- Needed: 1,000 a year, to join a hydraulic motor to the worm of a truck winch.
- Distances run along the common axis from the worm's middle.
- Worm shaft: Ø24.96, ends at 97; key 8 wide, from 70 to 95, standing 15.5 mm from the axis.
- Motor shaft: Ø24.96, starts at 102; the same key section, from 104 to 129.
- The motor must pull off and go back on without tools inside.
- Torque up to 150 N m, both ways, at up to 930 rpm.
- Room: a Ø44 tunnel starting at 68.5; the motor's pilot begins at 140.
- Nothing else holds the part lengthwise.
- Dry space, though a failed seal may let oil in.

Both shafts have the same diameter and key, so a plain sleeve does the job: C45 steel, turned from bar, 40 mm outside, 25 mm bore and 63 mm long. One keyway broached right through serves both keys and lines them up. It is 8.1 mm wide, so the motor slides on and off by hand.

At 150 N m each key carries 150/0.014 = 10.7 kN. Over its 17 mm straight part and 3 mm of height that is about 210 MPa, which C45 bears. The keyway's top is 15.8 mm from the axis and leaves 4.2 mm of wall, less at the tapered worm end.

The sleeve must not wander along the shafts. A 4 mm cross pin sits in the 5 mm gap between their ends, 30 mm from the worm end, so either shaft stops it after half a millimetre. The pin's hole is square to the keyway, away from the thin wall. The surface is blackened.

The part in CadQuery (millimetres):

```python
"""Coupling. z = 0 is its worm end, 69.5 mm from the worm's middle; the motor lies toward +z."""

import cadquery as cq

BEARING_BORE = 25
INPUT_END = 97
INPUT_KEY_W = 8
MOTOR_FACE = 146
MOTOR_SHAFT_L = 44
COUPLING_D, COUPLING_L, COUPLING_AT, PIN_D = 40, 63, 69.5, 4
COUPLING_KEYWAY, COUPLING_KEYWAY_W = 15.8, INPUT_KEY_W + 0.1  # DIN 6885, a sliding fit on both keys


def turned(points):
    """Revolves (radius, z) points about Z."""
    return cq.Workplane("XZ").polyline(points).close().revolve(360, (0, 0, 0), (0, 1, 0))


COUPLING_PIN = (INPUT_END + MOTOR_FACE - MOTOR_SHAFT_L) / 2 - COUPLING_AT

r, bore = COUPLING_D / 2, BEARING_BORE / 2
coupling = turned([(bore, 0), (r - 2, 0), (r, 6), (r, COUPLING_L - 1), (r - 1, COUPLING_L), (bore, COUPLING_L)])
keyway = cq.Workplane("XY").box(COUPLING_KEYWAY_W, COUPLING_KEYWAY, COUPLING_L, centered=(True, False, False))
pin_hole = cq.Workplane("YZ", origin=(0, 0, COUPLING_PIN)).circle(PIN_D / 2).extrude(COUPLING_D, both=True)

result = coupling.cut(keyway).cut(pin_hole)
```
